- Keeps a robot's battery from sliding sideways; one stands at each side.
- The battery weighs 58 kg and measures 420 mm fore and aft, 520 across and 230 high. It is lowered in from above and stands flat on a 2 mm steel floor.
- Datum: the battery's side face, y outward. The hull wall is at y = 176, with cables along it from y = 140.
- Straps over the top hold the battery down and fore and aft, so they are not this part's concern.
- Load: a 2 g sideways jolt on the truck, 1.14 kN.
- Quantity: 80 a year.

This is a folded angle in 3 mm S235, laser cut and welded to the floor. It is 240 mm long, so it bears on more than half of the battery's side.

The upright is 40 mm high. If the whole 1.14 kN pressed on its top edge, the bend would see 1.14 kN × 37 mm = 42 N m. On a section of 240 × 3² / 6 = 360 mm³ that is 117 MPa, half of the yield.

The foot is 30 mm long and points away from the battery. A foot turned inward would lie under the case and tilt it. The upright stands 1 mm off the side face, which lets the battery drop in without being forced. The inside bend radius is 4 mm. There are no holes, because the floor weld does the holding.

CAD program (build123d, mm):

```python
"""Battery stop. Here x points outward, as the brief's y does, and y runs along the battery's side.
x = 0 is the upright's face toward the battery, at the brief's y = 1; z = 0 is the top of the floor."""

from collections import defaultdict
from itertools import combinations
from math import radians, tan
from build123d import *

THIN = 3
THIN_R = 4


def folded(facets, t, r):
    """Sheet of thickness t on flat facets, bent to the inside radius r wherever two of them share an edge.
    A facet's corners run counter-clockwise as seen from the side on which the metal lies."""
    facets = [[Vector(p) for p in f] for f in facets]
    sides = [list(zip(f, f[1:] + f[:1])) for f in facets]
    normals = [sum((a.cross(b) for a, b in s), Vector()).normalized() for s in sides]
    inward = [[n.cross(b - a).normalized() for a, b in s] for s, n in zip(sides, normals)]
    setback, bends = defaultdict(float), []
    for i, j in combinations(range(len(facets)), 2):
        for k, (a, b) in enumerate(sides[i]):
            for m, (c, d) in enumerate(sides[j]):
                if (a - d).length + (b - c).length < 1e-3:
                    angle, convex = normals[i].get_angle(normals[j]), inward[j][m].dot(normals[i]) < 0
                    setback[i, k] = setback[j, m] = (r if convex else r + t) * tan(radians(angle) / 2)
                    bends.append((i, k, j, m, angle, convex))

    def inset(i, k):
        k %= len(facets[i])
        before = (k - 1) % len(facets[i])
        p, q, u, v = inward[i][before], inward[i][k], setback[i, before], setback[i, k]
        if u and v:  # corner relief between two bends
            u, v = u + t / 2, v + t / 2
        c = p.dot(q)
        return facets[i][k] + (p * (u - c * v) + q * (v - c * u)) / (1 - c * c)

    ends, solids = {}, []
    for i, k, j, m, angle, convex in bends:
        a, b = sides[i][k]
        way = (b - a).normalized()
        first = a + way * max((inset(i, k) - a).dot(way), (inset(j, m + 1) - a).dot(way))
        last = a + way * min((inset(i, k + 1) - a).dot(way), (inset(j, m) - a).dot(way))
        p, q = ends[i, k] = [e + inward[i][k] * setback[i, k] for e in (first, last)]
        ends[j, m] = [e + inward[j][m] * setback[j, m] for e in (last, first)]
        section = Face(Wire.make_polygon([p, q, q + normals[i] * t, p + normals[i] * t]))
        solids.append(Solid.revolve(section, angle, Axis(p - normals[i] * r, way) if convex else Axis(p + normals[i] * (r + t), -way)))
    for i, facet in enumerate(facets):
        corners = []
        for k, p in enumerate(facet):
            corners += ends.get((i, k), [] if (i, (k - 1) % len(facet)) in ends else [p])
        solids.append(Solid.extrude(Face(Wire.make_polygon(corners)), normals[i] * t))
    return solids[0].fuse(*solids[1:], tol=1e-4)


def strip(profile, half, t, r):
    """Sheet bent along y to a side view (x, z); the metal lies to the left of its run."""
    return folded([[(a[0], -half, a[1]), (b[0], -half, b[1]), (b[0], half, b[1]), (a[0], half, a[1])] for a, b in zip(profile, profile[1:])], t, r)


with BuildPart() as stop:
    add(strip([(30, THIN), (THIN, THIN), (THIN, 40)], 120, THIN, THIN_R))

result = stop.part
```
